At each end of a toy vehicle, the left and right suspension arms swing on one common shaft. Please design the shaft and the way it is kept in place.

From its middle, on each side:
- arm with a moulded bore, from 22.3 to 46.8 mm, 4.08 mm wide near its middle and about 4.3 mm at both mouths; it swings 14°;
- frame rail, a 1.9 mm plate with a 4.2 mm hole, inner face at 47.0 mm;
- free room outside the rail up to 57 mm, where the wheel begins; the wheel is off while the shaft goes in or out.

A loose spacer fills the middle. With a full load, the overhung wheels put up to 0.4 N m of bending into the shaft between the arms. A child pushes it in from one side and must be able to take it out again without special tools. It is used indoors. Each vehicle has two: 60,000 a year.

The bores call for a 4 mm shaft. Its section modulus is 6.28 mm³, so 0.4 N m gives 64 MPa, far below the yield of drawn steel. Each end then slopes about 0.3°, which hardly shows at the wheel.

Nothing along the shaft needs a shoulder, so it is straightened and cut from wire, not turned. The length of 106 mm ends 4 mm inside the free room. Chamfers of 0.5 mm lead it through five bores in a row.

A 1.2 mm cross hole at 50 mm each side takes a 1 mm spring clip just outside the rail, and 2.4 mm of steel remains beyond it. A child can fit and pull the clips by hand. The holes lie outside the rails, where the shaft carries no bending. Free-cutting steel suits the small drill, and zinc plating keeps off rust. The grade is the unleaded 11SMn30. Its leaded sister 11SMnPb30 drills a little more easily, but holds up to 0.35% lead, and a child handles the shaft; the United States allow 0.01% in such a part of a toy, and the wire is ordered to that limit.

The model, in FreeCAD:

```python
"""Swing shaft, of unleaded free-cutting steel 11SMn30, zinc plated."""

import FreeCAD as App
import Part
from FreeCAD import Vector

SHAFT_D = 4
SHEET = 1.9
BEAM_L = 94
RAIL_Y = BEAM_L / 2
SWING_SHAFT_L = 106

CLIP_Y, CLIP_HOLE, END_CHAMFER = RAIL_Y + SHEET + 1.1, 1.2, 0.5


def shaft(length):
    part = Part.makeCylinder(SHAFT_D / 2, length, Vector(0, 0, -length / 2))
    return part.makeChamfer(END_CHAMFER, [e for e in part.Edges if isinstance(e.Curve, Part.Circle)])


holes = [
    Part.makeCylinder(CLIP_HOLE / 2, 2 * SHAFT_D, Vector(-SHAFT_D, 0, z), Vector(1, 0, 0))
    for z in (-CLIP_Y, CLIP_Y)
]

result = shaft(SWING_SHAFT_L).cut(holes)
Part.show(result)
```
